- Weather cover over a drone's battery and electronics, swung up at the tail by hand. Datum: the body's axis and the seal's top face, nose toward −Y.
- Seal: foam strip 6 mm wide, outer radius 172.5 mm, with a flat at the tail (y = 168.5) and at the nose (y = −179.5). It stands out 1.5 mm round the cover's rim.
- Inside: battery 195 × 150 mm, top at 104 mm. Satellite receiver 60 mm across at y = −55, top at 134 mm; it must receive through the cover.
- Receiver's shelf: M4 screws at (±93.4, ±97), 122 mm up, on tabs that lean in 16°.
- Hinge: two M4, ±12.5 mm, 13 mm up the tail wall. Its friction holds 1.2 N m; shelf and receiver use 0.2 of it.
- Catch plate: 18 mm wide, two M3, ±5 mm, 10 mm up the nose. Lamp: 12 mm, 100 mm up the tail.
- Sun, rain; 600 a year.

Radio must pass, so the cover is plastic, and ASA keeps its colour and toughness in the sun. At 600 a year a single large shell is vacuum-formed over one cheap tool, then trimmed and drilled.

The hinge limits the weight. The shell has about 0.2 m² of surface. With a wall of 2 mm that is 0.43 kg, and at 172 mm from the hinge 0.73 N m. With the shelf it makes about 0.93, under the hinge's 1.2. A wall of 3 mm would reach 1.3, and a canopy lifted only a little would sink onto the user's hands. Forming thins the sheet: the rim encloses 0.092 m², so the sheet stretches about 2.2 times, and an average wall of 2 mm takes 4.5 mm sheet, clamped close to the rim.

The walls lean in 11°, so the shell draws off its tool. The roof is 146 mm up, clear of the receiver. A raised band, 70 mm wide at its crest, runs from the nose over the roof: it stiffens the thin wall and gives the catch a flat seat. Flats on both sides match the shelf's tabs, and a flat at the tail seats hinge and lamp.

The model, in CadQuery:

```python
"""Canopy."""

import math
import cadquery as cq

DECK_Z, DECK_T = 351, 2.5
SEAL_T = 4
DECK_TOP = DECK_Z + DECK_T
RIM_Z = DECK_TOP + SEAL_T
CLEAR = {3: 3.4, 4: 4.5, 5: 5.5}  # clearance holes
CANOPY_R, CANOPY_H, CANOPY_LEAN, CANOPY_WALL = 171, 146, 11, 2
ROOF_ROUND = 26
CHEEK_X, CHEEK_Z, CHEEK_LEAN, CHEEK_ROUND = 112, 57, 16, 9
SHOULDER_FALL, SHOULDER_ROUND = 30, 14
BAND_FRONT, BAND_TOP, BAND_HALF, BAND_END = 178, 154, 35, 58
BAND_ROUND, BAND_SLOPE, BAND_RAMP = 30, 17, 30
TAIL_FLAT = 167  # seat of the hinge and the lamp
SHELF_SCREW_Y, SHELF_SCREW_Z = 97, 122
KEEPER_UP = 3
KEEPER_HOLE_X = 7
KEEPER_PITCH = 10
HINGE_KNUCKLE = 11
HINGE_HOLES = [(12.5, -12.5), (12.5, 12.5)]
LAMP_UP, LAMP_HOLE = 100, 12


def sin(degrees):
    return math.sin(math.radians(degrees))


def cos(degrees):
    return math.cos(math.radians(degrees))


def tan(degrees):
    return math.tan(math.radians(degrees))


def creases(part):
    """The edges at which two faces meet at an angle."""
    found = []
    for edge in part.Edges():
        n = [face.normalAt(edge.positionAt(0.5)) for face in edge.ancestors(part, "Face").Faces()]
        if len(n) == 2 and math.degrees(n[0].getAngle(n[1])) > 5:
            found.append(edge)
    return found


NOSE_WALL = cq.Plane((0, -BAND_FRONT, 0), (0, sin(CANOPY_LEAN), cos(CANOPY_LEAN)), (0, -cos(CANOPY_LEAN), sin(CANOPY_LEAN)))  # x runs up the wall
TAIL_WALL = cq.Plane((0, TAIL_FLAT, 0), (0, -sin(CANOPY_LEAN), cos(CANOPY_LEAN)), (0, cos(CANOPY_LEAN), sin(CANOPY_LEAN)))
SHELF_SCREW_X = CHEEK_X - (SHELF_SCREW_Z - CHEEK_Z) * tan(CHEEK_LEAN)
SHELF_SCREWS = [cq.Plane((s * SHELF_SCREW_X, y, SHELF_SCREW_Z), (0, 1, 0), (s * cos(CHEEK_LEAN), 0, sin(CHEEK_LEAN))) for s in (1, -1) for y in (-SHELF_SCREW_Y, SHELF_SCREW_Y)]


def canopy_form(inset=0, below=0):
    """The canopy as a solid, inset from its skin and carried on below its rim."""
    rim, top, lean = CANOPY_R - inset / cos(CANOPY_LEAN), CANOPY_H - inset, tan(CANOPY_LEAN)
    half = BAND_HALF - inset * tan(22.5)
    corner = rim - top * lean
    reach = (ROOF_ROUND - inset) * tan((90 - CANOPY_LEAN) / 2)  # from the corner to the ends of its round
    form = (
        cq.Workplane("XZ")
        .moveTo(0, -below)
        .lineTo(rim + below * lean, -below)
        .lineTo(corner + reach * sin(CANOPY_LEAN), top - reach * cos(CANOPY_LEAN))
        .tangentArcPoint((corner - reach, top), relative=False)
        .lineTo(0, top)
        .close()
        .revolve(360, (0, 0, 0), (0, 1, 0))
    )

    # a flat and a shoulder on each side
    cheek = cq.Workplane("XZ").polyline([
        (CHEEK_X, CHEEK_Z),
        (CHEEK_X + 80, CHEEK_Z - 80 * tan(SHOULDER_FALL)),
        (CHEEK_X + 80, CHEEK_Z + 110),
        (CHEEK_X - 110 * tan(CHEEK_LEAN), CHEEK_Z + 110),
    ]).close()
    if inset:
        cheek = cheek.offset2D(inset, "intersection")
    cheek = (
        cheek.extrude(200, both=True)
        .edges(cq.selectors.NearestToPointSelector((CHEEK_X, 0, CHEEK_Z)))
        .fillet(SHOULDER_ROUND + inset)
    )
    form = form.cut(cheek).cut(cheek.mirror("YZ"))
    form = form.newObject([e for e in creases(form.val()) if e.Center().z > 5]).fillet(CHEEK_ROUND - inset)
    form = form.cut(cq.Workplane(TAIL_WALL).workplane(offset=-inset).rect(800, 800).extrude(100))

    # the raised band from the nose over the roof
    sides = []
    for x, sunk in ((-half - BAND_SLOPE, inset + BAND_SLOPE), (-half, inset), (half, inset), (half + BAND_SLOPE, inset + BAND_SLOPE)):
        front, high, end = BAND_FRONT - sunk / cos(CANOPY_LEAN), BAND_TOP - sunk, BAND_END - sunk * tan(BAND_RAMP / 2)
        side = (
            cq.Sketch()
            .polygon([
                (-front - below * lean, -below),
                (end + 60, -below),
                (end + 60, high - 60 * tan(BAND_RAMP)),
                (end, high),
                (-front + high * lean, high),
                (-front - below * lean, -below),
            ])
            .vertices(">Y")
            .fillet(BAND_ROUND - sunk)
        )
        sides.append(side.moved(cq.Location((0, 0, x))))
    band = cq.Workplane("YZ").placeSketch(*sides).loft(ruled=True)
    ridges = [
        e for e in band.edges().vals()
        if abs(abs(e.Center().x) - half) < 0.01 and e.Center().z > 1 and e.Center().y < BAND_END + 55
    ]
    band = band.newObject(ridges).fillet(10 - inset)
    return form.union(band)


HINGE_Z = DECK_TOP + HINGE_KNUCKLE / 2
HINGE_Y = TAIL_FLAT + (HINGE_KNUCKLE / 2 + (RIM_Z - HINGE_Z) * sin(CANOPY_LEAN)) / cos(CANOPY_LEAN)
HINGE = cq.Location((0, HINGE_Y, HINGE_Z - RIM_Z), (0, 0, 1), -90)  # the pin runs along its y
HINGE_MOVING = HINGE * cq.Location((0, 0, 0), (0, 1, 0), CANOPY_LEAN - 90) * cq.Location((0, 0, -HINGE_KNUCKLE / 2))
KEEPER_SCREWS = [(KEEPER_UP + KEEPER_HOLE_X, s * KEEPER_PITCH / 2) for s in (-1, 1)]
CANOPY_HOLES = [
    *[(plane, [(0, 0)], CLEAR[4]) for plane in SHELF_SCREWS],
    (cq.Plane(HINGE_MOVING), HINGE_HOLES, CLEAR[4]),
    (NOSE_WALL, KEEPER_SCREWS, CLEAR[3]),
    (TAIL_WALL, [(LAMP_UP, 0)], LAMP_HOLE + 0.2),
]

canopy = canopy_form().cut(canopy_form(CANOPY_WALL, 5))
for plane, points, d in CANOPY_HOLES:
    canopy = canopy.cut(cq.Workplane(plane).pushPoints(points).circle(d / 2).extrude(2 * CANOPY_WALL, both=True))

result = canopy
```
